A camera gimbal hangs from a drone on four rubber balls, and this plate joins the balls to the gimbal's first motor. The motor's axis is the datum.
- Balls at (±52, ±41) mm; each snaps in by a neck 7 mm in diameter and 2 mm long.
- The motor, 24 mm in diameter, hangs below. It has two M2 threads, 5 mm deep, at (5.3, -5.3) and (-5.3, 5.3). Its lead of six fine wires leaves upward on the axis.
- Another plate lies 14 mm above. Its four M3 cap screws, with heads of 5.5 mm at (±19, ±21), must stay within reach from below.
- Hung mass is about 0.45 kg; landings reach 5 g.
- 100 a year.

The load is only 0.45 x 9.81 x 5 = 22 N, so access and the ball necks shape this plate. The necks ask for 2 mm of thickness, and G10 is stiff enough at that. A flat profile is routed without tooling.

Seen from above it is an I. Two bars, 14 mm wide and 118 mm long, carry the balls in 7 mm holes, and a waist 28 mm wide joins them and carries the motor. The waist ends 2.2 mm short of the screw heads above, so a key reaches them from below. A full rectangle would cover them.

Radii of 8 mm ease the inner corners, where the bars bend against the waist. In the middle a 9 mm hole passes the lead, and two 2.4 mm holes take the M2 screws.

CAD program (build123d, mm):

```python
"""Lower damper plate."""

import math
from build123d import *

SUB = Mode.SUBTRACT
CLEAR = {2: 2.4, 3: 3.4, 4: 4.5, 5: 5.5, 6: 6.6}


def four(x, y):
    return [(x, y), (-x, y), (-x, -y), (x, -y)]


def polar(r, angle):
    return (r * math.cos(math.radians(angle)), r * math.sin(math.radians(angle)))


THIN_PLATE = 2
DAMPERS = four(52, 41)
DAMPER_NECK = 7
SERVO_LEAD_HOLE = 9
SERVO_SCREWS = [polar(7.5, a) for a in (45, 225)]


def punch(d, points):
    with Locations(*points):
        Circle(d / 2, mode=SUB)


middle = 28
holes = {CLEAR[2]: [(x, -y) for x, y in SERVO_SCREWS], SERVO_LEAD_HOLE: [(0, 0)]}

x, y = DAMPERS[0]
with BuildPart() as plate:
    with BuildSketch() as plan:
        Rectangle(middle, 2 * y)
        with Locations((0, y), (0, -y)):
            SlotCenterToCenter(2 * x, 14)
        fillet([v for v in plan.vertices() if abs(abs(v.X) - middle / 2) < 0.01], 8)
        punch(DAMPER_NECK, DAMPERS)
        for d, points in holes.items():
            punch(d, points)
    extrude(amount=THIN_PLATE)

result = plate.part
```
